- The shaft of a quadcopter's outrunner motor: it runs in two bearings and holds rotor and propeller. 200,000 a year.
- Heights count from the motor's mounting face.
- Bearings: bore 4 mm, inner rings 6.6 mm across, from 2 to 6 mm and from 9.5 to 13.5 mm. They want a light preload.
- Rotor bell: bore 5.5 mm, from 14.7 to 18.5 mm. It must sit fast and true.
- Propeller: bore 5.1 mm, hub 7 mm thick, standing on the bell. An M5 lock nut 6 mm high clamps it; that clamping force must not reach the bearings.
- Thrust pulls the shaft upward with 25 N.
- Below the lower bearing there is an 8 mm hole in the arm for whatever retains the shaft.
- For service the rotor should come out by hand once that is undone.
- Up to 21,500 rpm, outdoors.

Diameters step up to a collar and down again, which suits cold heading at 200,000 a year. The blank is headed from stainless 420 wire, the M5 thread is rolled, and the lower end is tapped. The shaft is then hardened, and journal and seat are ground.

- **Journal:** 3.993 mm, a sliding fit in both bearings, so the rotor lifts out by hand.
- **Collar:** 6.5 mm across and 1.2 mm thick. It rests on the upper inner ring, and the bell rests on it. The nut squeezes propeller and bell against the collar, so the clamping force stays out of the bearings. Journal and seat run into the collar with a radius of 0.15 mm, because a grinding wheel can't make a sharp corner, and a hardened shaft would start to crack there. The radius clears the inner ring's 0.2 mm corner and the 0.3 mm chamfer at the foot of the bell's bore.
- **Seat:** 5.53 mm, which presses into the bell by 0.03 mm.
- **Stud:** threaded from 23.5 mm, below the hub's top at 25.5 mm, so the nut always clamps. It ends 1.5 mm above the nut.
- **Lower end:** tapped M2.5, 5.5 mm deep. A screw and washer there squeeze an O-ring against the lower bearing, which preloads the pair and takes the thrust.

The model, in FreeCAD:

```python
"""Motor shaft."""

import FreeCAD as App
import Part
from FreeCAD import Vector

TUBE_TOP = 13.5
BEARING_BORE = 4
BEARING_W = 4
BEARING_Z = (2, TUBE_TOP - BEARING_W)
SHAFT_PRESS = 0.03
JOURNAL_D = BEARING_BORE - 0.007
SEAT_Z = 18.5
HUB_BORE = 5.5
COLLAR_D, COLLAR_TOP = 6.5, 14.7
CORNER_R = 0.15  # where journal and seat meet the collar; the inner ring's own corner is 0.2
CUSHION = 0.8  # the O-ring's 1 mm cord as squeezed under the lower bearing
SHAFT_END = BEARING_Z[0] - CUSHION
SHAFT_TOP = 33
STUD_D = 5
SHAFT_TAP = 5.5
SHAFT_DRILL = 7.5


def turned(profile):
    """The half section (radius, z) of a round piece."""
    points = [Vector(r, 0, z) for r, z in profile]
    return Part.Face(Part.makePolygon(points + points[:1]))


def rim(shape, radius, z):
    """The circular edge of this radius at height z."""
    return [e for e in shape.Edges if isinstance(e.Curve, Part.Circle)
            and abs(e.Curve.Radius - radius) < 1e-5 and abs(e.Curve.Center.z - z) < 1e-5][0]


journal, seat, stud = JOURNAL_D / 2, (HUB_BORE + SHAFT_PRESS) / 2, STUD_D / 2
shaft = turned([(0, SHAFT_END), (journal - 0.2, SHAFT_END), (journal, SHAFT_END + 0.2), (journal, TUBE_TOP), (COLLAR_D / 2, TUBE_TOP), (COLLAR_D / 2, COLLAR_TOP), (seat, COLLAR_TOP),
                (seat, SEAT_Z - 0.8), (stud, SEAT_Z - 0.3), (stud, SHAFT_TOP - 0.5), (stud - 0.5, SHAFT_TOP), (0, SHAFT_TOP)]).revolve(Vector(0, 0, 0), Vector(0, 0, 1), 360)
shaft = shaft.makeFillet(CORNER_R, [rim(shaft, journal, TUBE_TOP), rim(shaft, seat, COLLAR_TOP)])  # the inside corners below and above the collar
shaft = shaft.cut(Part.makeCylinder(1.25, SHAFT_TAP, Vector(0, 0, SHAFT_END)))
shaft = shaft.cut(Part.makeCylinder(2.05 / 2, SHAFT_DRILL, Vector(0, 0, SHAFT_END)))

result = shaft
Part.show(result)
```
